We need the closure for the underside of a robot arm's cast base. It seals the arm's inside to IP54 and carries the supply socket.

Take the base's axis and its downward sealing face as datum. Below that face is a round room, 86 mm wide and 39 deep, which must also take the cable's angled plug. The face has a groove 1.15 mm deep, 64.5 to 68.5 mm in diameter, with a 1.5 mm O-ring. Four M3 threads, 6 mm deep, lie on a 75 mm circle at 45° to the cable's exit.

The socket sits on the axis. It has an M12 × 1 shank with 7 mm of thread and a 3 mm nut, and its shell must earth the base through your part. It is plugged by hand; the cable's pull is taken elsewhere. We build 1,000 a year.

The job is a flat, stiff, conducting lid, so I cut a disc from 3 mm 5052 sheet by laser. The socket's thread leaves 4 mm after its nut, and 3 mm fits with room for a panel seal. The disc is 85.5 mm across, 0.25 mm clear of the room's wall all round.

The flat top squeezes the O-ring from 1.5 to 1.15 mm, or 23%. The four screws are countersunk from below, so nothing but the socket stands into the plug's room. A countersink is 6.8 mm wide at the underside, but only the 3.4 mm hole reaches the top. That hole starts at 71.6 mm diameter, clear of the groove's 68.5.

The socket's hole is 12.3 mm. The sheet is tumbled and anodised, with the seats of socket and screws masked, since the earth path runs through them.

The model, in OpenSCAD:

```openscad
// Base cover. It seals the arm and carries the socket.
// z runs up from its underside; its top, at z = 3, lies on the base's sealing face.

$fn = 96;

CLEAR_M3 = 3.4;
FOUR = [45, 135, 225, 315];
CSK_D_M3 = 6.8;
PLUG_ROOM_D = 86;
COVER_T = 3;
COVER_PCD = 75;
SOCKET_HOLE = 12.3;
eps = 0.01;

// Places on a bolt circle
module circle_of(pcd, angles) {
    for (a = angles)
        rotate([0, 0, a])
            translate([pcd / 2, 0, 0])
                children();
}

// Through hole with a 90 degree countersink in the underside
module countersunk_hole(d, csk_d, t) {
    csk_h = (csk_d - d) / 2;
    translate([0, 0, -eps])
        cylinder(h = t + 2 * eps, d = d);
    translate([0, 0, -eps])
        cylinder(h = csk_h + eps, r1 = csk_d / 2 + eps, r2 = d / 2);
}

difference() {
    cylinder(h = COVER_T, r = PLUG_ROOM_D / 2 - 0.25, $fn = 192);
    translate([0, 0, -eps])
        cylinder(h = COVER_T + 2 * eps, d = SOCKET_HOLE);
    circle_of(COVER_PCD, FOUR)
        countersunk_hole(CLEAR_M3, CSK_D_M3, COVER_T);
}
```
